- Lower shell of a small solar module that a strut holds at any tilt.
- Datum: the joint with the cover frame, z = 0, above the tilt axis; x toward the rear.
- Frame: rounded outline from x −28 to 27, 32 mm wide; six 1.6 mm pegs, 1.7 mm long, at (−22, ±5.6), (15.9, ±13.3), (21.2, ±11.6). Its underside has pockets 1.2 mm deep over the cell's clips and hollows 1.45 mm deep over the springs.
- Cell: x −20 to 14.5, y ±12, z −1.1 to −0.05, on foam pads 4.5 mm high, squeezed to 3 mm.
- Two contact springs, 4 mm across, behind the cell at y ±7.5, z −0.9. They are 8.5 mm long free and work at 8.1 mm; wires enter from below.
- Strut: 4.4 mm wide, with a clip that grips a 2.5 mm bar and reaches 2.4 mm from its axis.
- Load: 8 g module; 55 N to close it.
- 200,000 a year.

The strut's clip needs room to turn under the cell, and the module should stay thin. I put the 2.5 mm bar at z −3.8, in a 4.7 mm channel that is open up to the cell. That leaves the clip 0.3 mm, and the bar stays just inside a tray 5.2 mm deep.

Two clips hold the cell's long edges, each barb reaching 0.2 mm over them, while the pads press from below. At the rear, ramps squeeze each spring by about 0.4 mm as it is pushed into its 8.1 mm bed, and slots in the floor admit the wires. Six sockets, 0.03 mm tight, take the frame's pegs without hooks or screws.

ABS bends enough for the clips. Windows beneath the barbs let a straight-opening mould form them. Walls are 1.1 mm.

CAD program (FreeCAD, mm):

```python
"""Panel tray: a dish with a channel and a hinge bar underneath, two clips for the cell, spring beds and six peg sockets."""

import FreeCAD as App
import Part
from FreeCAD import Vector
from math import atan2, cos, hypot, pi, radians, sin, sqrt, tan

WALL = 1.1
DRAFT = 1.0
GRIP = 0.1  # depth of a socket's free mouth, and how far its lead-in cone runs on inside the peg's radius
DOWEL_GRIP = 0.03  # two thumbs close the module, once, with 55 N; the core pins are fitted at tool trial
SLIP = 0.08  # the play of a bore where it only guides
DOWEL = 1.6  # pegs of the cover frame
DOWEL_BOSS = 3.6
BAR = 2.5  # hinge bars for the strut
STRUT_SLOT = 4.7
SPRING_D = 4.0
SPRING_LENGTH = 8.0
BED_RAMP = 0.5  # the lead-in that squeezes a spring as it is pushed into its bed
WIRE_SLOT = 1.5
PANEL_NOSE, PANEL_REAR, PANEL_HALF = -28.0, 27.0, 16.0
WINDOW = (-19.5, 14.0), (-11.5, 11.5)
CELL = (-20.0, 14.5), (-12.0, 12.0), (-1.1, -0.05)
TRAY_ROWS = [(0, 0, 0, 0), (-1.8, 0.25, 0.7, 0.25), (-3.5, 0.8, 3.0, 0.9), (-4.7, 1.9, 7.0, 2.0), (-5.2, 3.6, 12.0, 3.7)]  # z, set back at side, nose, rear
TRAY_DEPTH = 5.2
TRAY_BAR_Z = -3.8
TRAY_CHANNEL_X = (CELL[0][0] + 1.0, CELL[0][1] - 1.0)  # where the channel is open under the cell
TERMINAL_Y, TERMINAL_Z, TERMINAL_SEAT = 7.5, -0.9, CELL[0][1] + SPRING_LENGTH + 0.1
PANEL_SLOT_X, PANEL_SLOT_Y = CELL[0][1] + SPRING_LENGTH / 2, 5.0
TRAY_BED_PLAY = 0.1
PANEL_DOWELS = [(x, side * y) for x, y in ((-22.0, 5.6), (15.9, 13.3), (21.2, 11.6)) for side in (1, -1)]
PANEL_DOWEL_LENGTH = 1.7
CELL_CLIP_X, CELL_CLIP_Y = (-6.0, 2.0), CELL[1][1] + 0.1
CELL_BARB = (0.3, 1.0)  # reach and height


def slab(x, y, z, draft=0.0):
    """A block between the limits x and y, drawn from z[0] to z[1] and narrowing by the draft."""
    plans = []
    for height, inset in ((z[0], 0.0), (z[1], abs(z[1] - z[0]) * tan(radians(draft)))):
        x0, x1 = min(x) + inset, max(x) - inset
        y0, y1 = min(y) + inset, max(y) - inset
        corners = [(x0, y0), (x1, y0), (x1, y1), (x0, y1), (x0, y0)]
        plans.append(Part.makePolygon([Vector(px, py, height) for px, py in corners]))
    return Part.makeLoft(plans, True, True)


def boss(d, z, at=(0, 0), draft=DRAFT):
    """Diameter d at its free end z[1], wider at its root z[0]."""
    height = z[1] - z[0]
    return Part.makeCone(d / 2 + height * tan(radians(draft)), d / 2, height, Vector(at[0], at[1], z[0]))


def prism(flat, sides, z, rotation=0.0):
    """An upright regular prism from z[0] to z[1], flat being the distance from its axis to its sides."""
    radius = flat / cos(pi / sides)
    angles = [radians(rotation) + 2 * pi * (i % sides) / sides for i in range(sides + 1)]
    outline = Part.makePolygon([Vector(radius * cos(a), radius * sin(a), z[0]) for a in angles])
    return Part.Face(outline).extrude(Vector(0, 0, z[1] - z[0]))


def socket(d, z, at, lead, grip):
    """A hole down from z[0] for a peg of diameter d, with a round lead-in at its mouth. Of its six flats only every other one grips,
    so the wall between them can bend."""
    mouth = prism((d + SLIP) / 2, 6, (z[0], z[0] - GRIP))
    bore = prism((d + SLIP) / 2, 6, z).common(prism((d - grip) / 2, 3, z, 90))
    cone = Part.makeCone(d / 2 - GRIP, d / 2 + lead, lead + GRIP, Vector(0, 0, z[0] - lead - GRIP))
    hole = bore.fuse(mouth).fuse(cone).removeSplitter()
    return hole.translated(Vector(at[0], at[1], 0))


def rod(d, start, end):
    way = Vector(*end) - Vector(*start)
    return Part.makeCylinder(d / 2, way.Length, Vector(*start), way)


def cross_bar(d, at, half):
    return rod(d, (at[0], -half, at[2]), (at[0], half, at[2]))


def both(half):
    return -half, half


def around(middle, size):
    return middle - size / 2, middle + size / 2


def sided(limits, side):
    return side * limits[0], side * limits[1]


def bed_ramps(x, y, toward):
    """The lead-ins at the seam on a spring bed's end walls x; the spring goes in along toward * z."""
    return slab((x[0] - BED_RAMP, x[1] + BED_RAMP), around(y, SPRING_D), (0, toward * 2 * BED_RAMP), 27)


def rounded_corner(tip, inward, bow, half, radius):
    """Start, middle and end of the fillet between a bowed end and the straight side at y = half."""
    bow_radius = (bow ** 2 + half ** 2) / (2 * bow)
    rise = half - radius
    run = sqrt((bow_radius - radius) ** 2 - rise ** 2)
    x = tip + inward * (bow_radius - run)
    start = atan2(rise, run)
    return [(x - inward * radius * cos(a), rise + radius * sin(a)) for a in (start, (start + pi / 2) / 2, pi / 2)]


def panel_plan(z, side=0.0, nose=0.0, rear=0.0):
    """The module's outline at height z: a round nose, straight sides and a bowed rear end."""
    half, front, back = PANEL_HALF - side, PANEL_NOSE + nose, PANEL_REAR - rear
    nose_corner = rounded_corner(front, 1, 0.62 * half, half, 0.75 * half)
    rear_corner = rounded_corner(back, -1, 0.28 * half, half, 0.36 * half)
    n0, n1, n2 = [Vector(x, y, z) for x, y in nose_corner]
    r0, r1, r2 = [Vector(x, y, z) for x, y in rear_corner]
    m0, m1, m2 = [Vector(x, -y, z) for x, y in nose_corner]
    s0, s1, s2 = [Vector(x, -y, z) for x, y in rear_corner]
    outline = [
        Part.Arc(n0, Vector(front, 0, z), m0),
        Part.Arc(m0, m1, m2),
        Part.LineSegment(m2, s2),
        Part.Arc(s2, s1, s0),
        Part.Arc(s0, Vector(back, 0, z), r0),
        Part.Arc(r0, r1, r2),
        Part.LineSegment(r2, n2),
        Part.Arc(n2, n1, n0),
    ]
    return Part.Wire([curve.toShape() for curve in outline])


def tray_body(inset=0.0):
    squeeze = (TRAY_DEPTH - inset) / TRAY_DEPTH
    plans = [panel_plan(z * squeeze, side + inset, nose + inset, rear + inset) for z, side, nose, rear in TRAY_ROWS]
    return Part.makeLoft(plans, True, False, False, 8)


def panel_slots(depth):
    return [slab(around(PANEL_SLOT_X, WIRE_SLOT), sided((PANEL_SLOT_Y, PANEL_HALF + 1), side), (0, depth), -DRAFT) for side in (1, -1)]


def terminal_beds(play):
    return [rod(SPRING_D + play, (WINDOW[0][1] - 0.5, y, TERMINAL_Z), (CELL[0][1] + SPRING_LENGTH + play / 2, y, TERMINAL_Z)) for y in both(TERMINAL_Y)]


def clip_windows():
    """The openings under the cell's clips, through which the mould forms their barbs."""
    x = CELL_CLIP_X[0] - 0.2, CELL_CLIP_X[1] + 0.2
    return [slab(x, sided((CELL_CLIP_Y - 1.3, CELL_CLIP_Y), side), (0, -7), -DRAFT) for side in (1, -1)]


under, floor = CELL[2][0] - 0.05, -TRAY_DEPTH
inner = slab((PANEL_NOSE, PANEL_REAR), both(STRUT_SLOT / 2 + WALL), (under, floor), -DRAFT)
for side in (1, -1):
    for x in (CELL[0][1] + 1.6, CELL[0][1] + SPRING_LENGTH - 1.2):
        inner = inner.fuse(slab(around(x, WALL), sided((STRUT_SLOT / 2, PANEL_HALF), side), (TERMINAL_Z, floor), -DRAFT))
    inner = inner.fuse(slab((TERMINAL_SEAT, PANEL_REAR), around(side * TERMINAL_Y, WALL), (0, floor), -DRAFT))
    inner = inner.cut(bed_ramps((TERMINAL_SEAT - BED_RAMP, TERMINAL_SEAT), side * TERMINAL_Y, -1))
    inner = inner.fuse(slab(CELL_CLIP_X, sided((CELL_CLIP_Y, CELL_CLIP_Y + WALL), side), (0, floor), -DRAFT))
inner = inner.fuse(slab((PANEL_NOSE, CELL[0][0] - 0.1), both(STRUT_SLOT / 2 + WALL), (0, under), -DRAFT))
for at in PANEL_DOWELS:
    inner = inner.fuse(boss(DOWEL_BOSS, (floor, 0), at))
inner = inner.removeSplitter().common(tray_body(WALL / 2))

tray = tray_body().cut(tray_body(WALL))
tray = tray.fuse(inner).removeSplitter()
tray = tray.cut(slab((PANEL_NOSE - 1, PANEL_REAR + 1), both(STRUT_SLOT / 2), (under - WALL, -7), -DRAFT))
tray = tray.cut(slab(TRAY_CHANNEL_X, both(STRUT_SLOT / 2), (under - WALL, 0)))
tray = tray.fuse(cross_bar(BAR, (0, 0, TRAY_BAR_Z), STRUT_SLOT / 2 + 0.3)).removeSplitter()
for opening in [*panel_slots(-7), *terminal_beds(TRAY_BED_PLAY), *clip_windows()]:
    tray = tray.cut(opening)
(reach, high), y = CELL_BARB, CELL_CLIP_Y
barb = [(y - reach, 0), (y + WALL, 0), (y + WALL - 0.05, high), (y + 0.05, high), (y - reach, 0.3), (y - reach, 0)]
for side in (1, -1):
    profile = Part.makePolygon([Vector(CELL_CLIP_X[0], side * py, pz) for py, pz in barb])
    tray = tray.fuse(Part.Face(profile).extrude(Vector(CELL_CLIP_X[1] - CELL_CLIP_X[0], 0, 0)))
tray = tray.removeSplitter()
for at in PANEL_DOWELS:
    tray = tray.cut(socket(DOWEL, (0, -PANEL_DOWEL_LENGTH - 0.2), at, 0.2, DOWEL_GRIP))

result = tray.removeSplitter()
Part.show(result)
```
